Top panel of an instrument case, 3,000 a year, pressed by fingers and wiped damp. Datum: centre of its top face; x along the case, y to the back.

The case is 37 wide. The lid drops between end walls 87.6 apart; the front wall ends 12.7 below the top. M3 countersunk screws hold it, front and back, at x ±36.5, 6.8 below the top.

A circuit board hangs with its upper face 8 below the top, on M3 fixings at (-37.5, -5), (37.5, -5) and (17.5, 1.5). It carries:
- a display, 30 x 11, at (-8, 2.5);
- lamps at x -26 and 10, y -0.25 and 5.25, and at x -18.5, -11.5, -4.5 and 2.5, y 12.5;
- six push buttons, 10.5 apart, centred on (0, -9), standing 0.5 above the top.

A film, 86 x 33, is stuck on top. Its keys, 9.5 x 5.5, must flex over the buttons.

The film needs a flat of 33 mm on a 37 mm case, which leaves 2 mm a side for each bend: 1.2 mm sheet with an inside radius of 0.8 just does it. So the lid is DC01 sheet, laser-cut, with two lips bent down, then painted. It is 87.2 long, 0.2 clear of each end wall.

The lips are 12.5 high, ending 0.2 above the front wall. Each has two countersunk holes, so the screw heads lie flush.

Separate holes for the keys would leave webs of only 1 mm between them, thinner than the sheet. One slot, 64 x 8.5, takes all six and gives the film room to flex. Between it and the display's 30.6 x 11.6 window 1.45 mm of steel remains.

Lamps get 2.5 mm holes. The board hangs on three standoffs clinched into 4.2 mm holes; the film covers them.

The part in CadQuery (millimetres):

```python
"""Lid. Heights count from the foot of the case, so its top face lies at z = 106."""

import cadquery as cq

CASE_L = 90
CASE_W = 37
CASE_H = 106
SHEET, BEND_R, SEAM = 1.2, 0.8, 0.2  # sheet thickness, inside bend radius, gap
CORNER = SHEET + BEND_R
INNER_L = CASE_L - 2 * (SHEET + SEAM)
LID_LIP = 12.5
WALL_H = CASE_H - CORNER
CLINCH_D = 4.2
CLINCH_EDGE = 4.8
LID_SCREWS = [(x, WALL_H - CLINCH_EDGE) for x in (-36.5, 36.5)]
SINK_D = 6
SINK_HOLE = 4.4
DISPLAY_X = -8
DISPLAY_Y = 2.5
DISPLAY_L = 30
DISPLAY_W = 11
DISPLAY_WINDOW = (DISPLAY_L + 0.6, DISPLAY_W + 0.6, 0.8)
KEY_Y = -9
KEY_SLOT = (64, 8.5)  # room for the film to flex
LAMPS = ([(DISPLAY_X + x, DISPLAY_Y + y) for x in (-18, 18) for y in (-2.75, 2.75)]
         + [(DISPLAY_X + 7 * (i - 1.5), 12.5) for i in range(4)])
LAMP_HOLE = 2.5
PANEL_POSTS = [(-37.5, -5), (37.5, -5), (17.5, 1.5)]


def block(width, height, radius):
    """Block on the foot of the lid, rounded along its two long top edges."""
    return (
        cq.Workplane("XY", origin=(0, 0, foot))
        .box(INNER_L, width, height, centered=(True, True, False))
        .edges("|X and >Z")
        .fillet(radius)
    )


foot = CASE_H - LID_LIP
lid = block(CASE_W, LID_LIP, CORNER).cut(
    block(CASE_W - 2 * SHEET, LID_LIP - SHEET, BEND_R)
)

for side in (-1, 1):
    wall = cq.Plane((0, side * CASE_W / 2, 0), (-side, 0, 0), (0, side, 0))
    lid = (
        lid.copyWorkplane(cq.Workplane(wall))
        .pushPoints(LID_SCREWS)
        .cskHole(SINK_HOLE, SINK_D, 90, depth=CASE_W / 2)
    )

top = cq.Workplane("XY", origin=(0, 0, CASE_H))
window_l, window_w, window_r = DISPLAY_WINDOW
window = cq.Sketch().rect(window_l, window_w).vertices().fillet(window_r)
lid = (
    lid.copyWorkplane(top)
    .pushPoints([(DISPLAY_X, DISPLAY_Y)])
    .placeSketch(window)
    .cutBlind(-SHEET)
    .copyWorkplane(top)
    .pushPoints([(0, KEY_Y)])
    .slot2D(*KEY_SLOT)
    .cutBlind(-SHEET)
)
for places, d in (LAMPS, LAMP_HOLE), (PANEL_POSTS, CLINCH_D):
    lid = lid.copyWorkplane(top).pushPoints(places).circle(d / 2).cutBlind(-SHEET)

result = lid
```
